A touch badge sits on the curved chest of a children's robot. Design the surround that holds it flat on that curve and looks like a silver frame.

Heights are outward from the chest's skin at the badge's centre; the skin falls away from there on all sides and is supplied as a surface. The shell has a 50 mm hole at the centre. The badge is a plastic disc, 90 mm in diameter and 3 mm thick. A circuit board, 82 mm in diameter and 1.6 mm thick, is stuck to its back. The board's socket stands 6 mm behind it, 11 mm below the centre, and its lead goes into the body.

Children press the badge with up to 100 N and pick at its edge. No fastener may show. 200 a year.

The back must follow a double curve and the front must be smooth enough for silver paint, so I mould it in ABS. It is hollow behind, to keep the walls even, and its rear edge is cut to the chest's skin with 0.1 mm left for adhesive. A spigot just under 50 mm drops into the shell's hole and centres it. The spigot's bore, over 45 mm wide, passes socket and lead.

The disc lies on a ledge 4 mm up, in a seat 90.4 mm wide. Inside the ledge an 83 mm recess, 2 mm deep, clears the board, so a press goes into the ledge and not into the board.

The disc's face is then 7 mm up and the ring's crest 9 mm, so a 2 mm lip guards the edge from fingernails. From the crest the ring slopes out to 134 mm. The sprue is placed under the disc and drilled out, where its 6 mm hole is hidden. There is also a 3 mm pinhole in the slope.

The part in CadQuery (millimetres):

```python
"""Chest ring."""

import math
import cadquery as cq

BOND = 0.1  # bond line between the ring and the chest's skin
MOULDED_WALL = 2.5
TORSO_POWERS = (2.2, 2)
TORSO_RIM = ((0, 231, 165, 622, 345), (55, 229, 167, 616, 345))
TORSO_FRONT = (*TORSO_RIM, (130, 214, 176, 530, 342), (190, 125, 235, 425, 335), (190, 6, 324, 336, 330))
CHEST_DISC_T = 3
KEY_D = 82
CHEST_AT, CHEST_RING, CHEST_TOP, CHEST_DISC, CHEST_RISE, CHEST_HOLE = (121, 418), 134, 102, 90, 7, 50
CHEST_LIP, PINHOLE_AT, PINHOLE = 2, (-56, -4), 3
PCB_T = 1.6
Y = cq.Vector(0, 1, 0)


def blend(rows, t):
    while len(rows) > 1:
        rows = [[p + (q - p) * t for p, q in zip(a, b)] for a, b in zip(rows, rows[1:])]
    return rows[0]


def rim_point(row, powers, turn):
    height, half, low, high, mid = row
    c, s = math.cos(turn), math.sin(turn)
    r = (abs(c) ** powers[s > 0] + abs(s) ** powers[s > 0]) ** (-1 / powers[s > 0])
    return cq.Vector(half * r * c, mid + (high - mid if s > 0 else mid - low) * r * s, height)


TURNS = [math.tau * (k + 0.5) / 64 for k in range(64)]


def ring(points):
    edge = cq.Edge.makeSpline(points, periodic=True, parameters=list(range(len(points) + 1)))
    return cq.Wire.assembleEdges([edge])


def section(rows, powers, t, wall):
    """Points round the skin at t between rim (0) and crown (1), moved in by wall."""
    here, below, above = (blend(rows, t + d) for d in (0, -1e-4, 1e-4))
    points = []
    for turn in TURNS:
        along = rim_point(here, powers, turn + 1e-4) - rim_point(here, powers, turn - 1e-4)
        up = rim_point(above, powers, turn) - rim_point(below, powers, turn)
        point = rim_point(here, powers, turn) - along.cross(up).normalized() * wall
        points.append(cq.Vector(point.x, point.y, {0: 0, 1: here[0] - wall}.get(t, point.z)))
    return points


def dome(rows, powers, wall=0):
    """The solid under a skin, or with wall the room inside it; the rim lies on z = 0."""
    return cq.Solid.makeLoft([ring(section(rows, powers, k / 16, wall)) for k in range(17)])


def on_skin(rows, powers, x, y):
    """The place on a shell that lies above a point of its rim plane, with z along the outward normal."""
    body = dome(rows, powers)
    line = cq.Edge.makeLine(cq.Vector(x, y, 0), cq.Vector(x, y, 1000)).intersect(body)
    point = max((v.Center() for v in line.Vertices()), key=lambda p: p.z)
    normal = cq.Workplane(obj=body).faces("not %PLANE").val().normalAt(point)
    return cq.Location(cq.Plane(point, Y.cross(normal), normal))


CHEST = on_skin(TORSO_FRONT, TORSO_POWERS, *CHEST_AT)


def lathe(profile):
    """Revolves (diameter, z) points about z."""
    return cq.Workplane("XZ").polyline([(d / 2, z) for d, z in profile]).close().revolve(360, (0, 0, 0), (0, 1, 0))


def cone(d0, d1, z0, z1):
    return lathe([(0, z0), (d0, z0), (d1, z1), (0, z1)])


DISC_SEAT, CHEST_CREST = CHEST_RISE - CHEST_DISC_T, CHEST_RISE + CHEST_LIP
KEY_FLOOR = DISC_SEAT - PCB_T - 0.4  # of the recess for the key board
SPRUE_AT, SPRUE_HOLE = (0, -36), 6  # the sprue is drilled out under the disc


def chest_ring_room():
    """The hollow back of the ring, with the torso that it sits on."""
    floor, roof = KEY_FLOOR - MOULDED_WALL, CHEST_CREST - MOULDED_WALL
    room = lathe([(0, floor), (KEY_D + 4, floor), (CHEST_DISC + 4, DISC_SEAT - MOULDED_WALL), (CHEST_DISC + 6, roof - 1),
                  (CHEST_TOP - 2, roof), (CHEST_RING - 5.5, -5), (CHEST_RING - 5, -30), (0, -30)])
    return room.union(cq.Workplane(obj=dome(TORSO_FRONT, TORSO_POWERS, -BOND).moved(CHEST.inverse)))


def chest_ring_moulding():
    return (
        lathe([(0, KEY_FLOOR), (KEY_D + 1, KEY_FLOOR), (KEY_D + 1.4, DISC_SEAT), (CHEST_DISC + 0.4, DISC_SEAT),
               (CHEST_DISC + 1, CHEST_RISE), (CHEST_TOP - 4, CHEST_CREST), (CHEST_TOP, CHEST_CREST),
               (CHEST_RING, -4), (CHEST_RING + 0.5, -18), (0, -18)])
        .cut(chest_ring_room())
        .union(cone(CHEST_HOLE - 0.8, CHEST_HOLE - 0.4, -6, KEY_FLOOR - 1))  # spigot in the shell
        .cut(cone(CHEST_HOLE - 4.2, CHEST_HOLE - 4.6, -6, DISC_SEAT))
    )


chest_ring = (
    chest_ring_moulding()
    .copyWorkplane(cq.Workplane("XY", origin=(0, 0, CHEST_CREST)))
    .pushPoints([SPRUE_AT])
    .hole(SPRUE_HOLE)
    .copyWorkplane(cq.Workplane("XY", origin=(0, 0, CHEST_CREST)))
    .pushPoints([PINHOLE_AT])
    .hole(PINHOLE)
)

result = chest_ring
```
